Between the bottom shell and the top cover of a laboratory rocker sits this upper shell, which must lead spills away from the drive and electronics below. From the tray's centre (x right, y rear, z up from the bench), it meets the bottom shell on a 240 mm wide outline from y -198 to 116, its front bowed out by 9 mm, at z 46 falling 3.4° forward, with two hollow towers at x ±50, y -121, z 66; four 12 mm pillars support its deck from below at x and y ±95, z 81.5, with 6.5 mm spigots passing up into the 208 mm square cover at z 84, which is hollow up to z 86.5 between its corners and whose 172.8 mm square rib frame hangs through the deck. In front, a control panel rests on a nose that falls at 32° from y -128.5, z 79, on posts at x ±106, 10 and 55 mm down the slope, and its 182 x 51 mm board, centred on x -7, hangs below that surface from 10 to 61 mm down; 3,000 are needed a year.

Water must find its way off this shell without meeting an opening, and that shapes most of it. The deck opening is 176 mm square, which leaves the cover's rib frame 1.6 mm a side, and a 2 mm kerb surrounds it. The nose opening, 200 mm wide for the board, has a 4 mm kerb. A 3 mm dam across the step between them turns water to the sides.

Polypropylene stands wiping with solvents, and the pillars take the heavy load, so a 2.5 mm wall serves. The side walls lean inward by 5°, and since the seam falls forward, the front leans by 1.6° and the rear by 8.4°, which also frees them from the mould. Each pillar's spigot passes a 7.6 mm hole, so the deck is trapped between pillar and cover without carrying the screw's load.

Two posts hang down to the towers and take screws from below. The panel's screw holes are slots, which forgive small errors between two mouldings.

The model, in CadQuery:

```python
"""Upper housing."""

from math import radians, tan
import cadquery as cq

WALL = 2.5
HALF_W = 120
REAR = 116
FRONT = -198
BOW = 9
CORNER = 5
DECK = 84
STEP = 79
SEAM_Z, SEAM_SLOPE = 46, 3.4  # the seam falls toward the nose
SEAM = cq.Location((0, 0, SEAM_Z), (1, 0, 0), SEAM_SLOPE)
LEAN = 5  # of the upper walls, from square to the seam
NOSE = [(-111, DECK), (-114, STEP), (-128.5, STEP), (-184, 44.3), (-204, 40.5)]  # y, z
DECK_OPENING, NOSE_OPENING = 176, (200, -29, 30.5)  # the nose's in the panel's frame
KERB_T, DECK_KERB, NOSE_KERB = 1.8, 2, 4  # lead spills past both openings
DAM_X = 111
DAM_Y = -126
DAM_H = 3
SPRUE_D, DECK_SPRUE = 5, (0, -96)  # the stub stays under the top cover
TOWERS, TOWER_TOP = [(-50, -121), (50, -121)], 66
BIG = (4.2, 3.3, 8.4)
SLOPE, PANEL_FOOT, CONTROLS = 32, 52, 37.5
PANEL = cq.Location((0, FRONT, PANEL_FOOT), (1, 0, 0), SLOPE) * cq.Location((0, CONTROLS, 0))
FASCIA_POSTS = [(x, y) for x in (-106, 106) for y in (-19, 26)]
FASCIA_SEAT = (PANEL.inverse * cq.Location((0, *NOSE[2]))).toTuple()[0][2]
COVER_SCREWS = [(x, y) for x in (-95, 95) for y in (-95, 95)]
SPIGOT_D = 6.5


def rounded(width, height, radius):
    return cq.Sketch().rect(width, height).vertices().fillet(radius)


def taper(size, z0, z1, draft, radius):
    """A block with round corners that has that size at z0 and narrows toward z1."""
    less = 2 * abs(z1 - z0) * tan(radians(draft))
    rims = [
        rounded(size[0] - d, size[1] - d, radius).moved(cq.Location((0, 0, z)))
        for z, d in ((z0, 0), (z1, less))
    ]
    return cq.Workplane().placeSketch(*rims).loft(ruled=True)


def post(at, d, tip, root, draft=0.6):
    """A round boss that is d across at its tip and widens toward its root."""
    height = abs(root - tip)
    return cq.Solid.makeCone(
        d / 2,
        d / 2 + height * tan(radians(draft)),
        height,
        cq.Vector(*at, tip),
        cq.Vector(0, 0, root - tip),
    )


def plan(inset, radius):
    """The housing seen from above, with its bowed front."""
    x, rear, front = HALF_W - inset, REAR - inset, FRONT + BOW + inset
    outline = (
        cq.Workplane()
        .moveTo(x, front)
        .lineTo(x, rear)
        .lineTo(-x, rear)
        .lineTo(-x, front)
        .threePointArc((0, front - BOW), (x, front))
        .close()
        .val()
    )
    return outline.fillet2D(radius, outline.Vertices())


def hull(inset, low=0, high=60):
    """The leaning walls of the upper housing and fascia, between two heights over the seam."""
    rims = [
        plan(inset + h * tan(radians(LEAN)), CORNER - inset).moved(SEAM * cq.Location((0, 0, h)))
        for h in (low, high)
    ]
    return cq.Workplane(obj=cq.Solid.makeLoft(rims, True))


def side_view(inset):
    """All that lies under the deck, the step and the sloping nose."""
    under = (
        cq.Workplane("YZ")
        .polyline([(300, -100), (300, DECK), *NOSE, (-300, NOSE[-1][1]), (-300, -100)])
        .close()
    )
    if inset:
        under = under.offset2D(-inset, "intersection")
    return under.extrude(200, both=True)


def nose_opening(*levels):
    """The opening in the sloping nose, lofted upright through levels of (height over the slope, growth)."""
    width, front, rear = NOSE_OPENING
    seat = PANEL * cq.Location((0, (front + rear) / 2, FASCIA_SEAT))
    rims = [
        rounded(width + 2 * grow, rear - front + 2 * grow, 2 + grow).moved(
            cq.Location((0, 0, height)) * seat
        )
        for height, grow in levels
    ]
    return cq.Workplane().placeSketch(*rims).loft(ruled=True)


shell = hull(0).intersect(side_view(0))
shell = (
    shell.edges()
    .filter(lambda e: e.BoundingBox().zmax > DECK - 0.1 and e.BoundingBox().zmin > STEP - 0.1)
    .fillet(1.5)
)
shell = shell.cut(hull(WALL, -1).intersect(side_view(WALL)))

for at in TOWERS:
    shell = shell.union(post(at, BIG[2], TOWER_TOP, STEP - WALL))
for at in TOWERS:
    shell = shell.cut(post(at, BIG[1] - 0.15, STEP - WALL + 0.8, TOWER_TOP))

dam = (
    cq.Workplane(origin=(0, DAM_Y, STEP))
    .rect(2 * DAM_X, KERB_T)
    .workplane(offset=DAM_H)
    .rect(2 * DAM_X - 1, KERB_T - 2 * DAM_H * tan(radians(1)))
    .loft(ruled=True)
)
shell = (
    shell.union(taper((DECK_OPENING + 2 * KERB_T,) * 2, DECK, DECK + DECK_KERB, 2, 5 + KERB_T))
    .union(post(DECK_SPRUE, SPRUE_D, DECK + DECK_KERB, DECK, 1.5))
    .union(nose_opening((-1, KERB_T), (NOSE_KERB, KERB_T - 0.1)))
    .union(dam)
    .cut(taper((DECK_OPENING,) * 2, DECK - WALL, DECK + DECK_KERB, -1, 5))
    .cut(nose_opening((-4, 0), (NOSE_KERB + 1, 0.15)))
)

screw_holes = cq.Workplane().pushPoints(COVER_SCREWS).circle(SPIGOT_D / 2 + 0.55).extrude(DECK + 1)
fascia_slots = (
    cq.Workplane()
    .pushPoints(
        [(PANEL * cq.Location((*at, FASCIA_SEAT - WALL / 2))).toTuple()[0][:2] for at in FASCIA_POSTS]
    )
    .slot2D(4.4, 3.3, 90)
    .extrude(DECK + 1)
)

result = shell.cut(screw_holes).cut(fascia_slots)
```
